Ten of these a year space the rear of an exoskeleton's actuator carrier from the frame tube above it.

- Above: the flat underside of a tube 25 mm wide. Below: the flat top of a bar 19 mm wide. The faces are parallel and 19 mm apart.
- Two M4 screws run vertically from inside the tube into the bar, 15 mm apart along it, on the common centre line.
- The bar already hangs from its front end when this part goes in, so it has to enter from the side.
- Load at peak hip torque: 670 N, pushing or pulling along the screws, and up to 220 N fore and aft.
- Worn on the body, indoors; low mass is welcome.

The load is small and the height is given, so this is a plain block: 23 × 13 mm in plan and 19 high, milled from 6061-T6. Both ends are flat, without spigots, because it slides in sideways between two fixed faces.

Two 4.5 mm holes let the M4 screws pass right through and clamp tube, post and bar in one stack. No thread is needed in the post itself.

A slot 7 mm wide and 11 high goes through the middle to save mass. It leaves 1.75 mm to each screw hole. At mid-height the two remaining limbs have about 176 mm² between them, so 670 N is under 4 MPa. The length of 23 mm gives the post a foot that extends beyond both screws and resists the fore-and-aft load.

The part in build123d (millimetres):

```python
"""Rear post. The origin is at its centre: x runs along the bar, y up and z across the bar."""

from build123d import *

CLEAR = {2: 2.4, 2.5: 2.9, 3: 3.4, 4: 4.5, 5: 5.5, 6: 6.6, 10: 10.5}
TUBE_H = 19
SIDE_H = 185
TUBE_UNDER = SIDE_H - TUBE_H / 2
BAR_T = 12
BAR_HIGH = 144.5
POST_W, POST_T, POST_HOLES, POST_SLOT = 23, 13, 15, 7
REAR_POST_H = TUBE_UNDER - BAR_HIGH - BAR_T


def facing(origin, way, x=None):
    """A place whose z points along way."""
    return Location(Plane(origin, z_dir=way) if x is None else Plane(origin, x_dir=x, z_dir=way))


def slots(spans, width, plane=Plane.XY, upright=True):
    with BuildSketch(plane) as sketch:
        for a, b in spans:
            with Locations((0, (a + b) / 2) if upright else ((a + b) / 2, 0)):
                SlotOverall(abs(b - a), width, rotation=90 * upright)
    return sketch.sketch


high = REAR_POST_H
with BuildPart() as piece:
    Box(POST_W, high, POST_T)
    extrude(slots([(4 - high / 2, high / 2 - 4)], POST_SLOT), POST_T, both=True, mode=Mode.SUBTRACT)
    with Locations(*[facing((s * POST_HOLES / 2, 0, 0), (0, 1, 0)) for s in (-1, 1)]):
        Hole(CLEAR[4] / 2)

result = piece.part
```
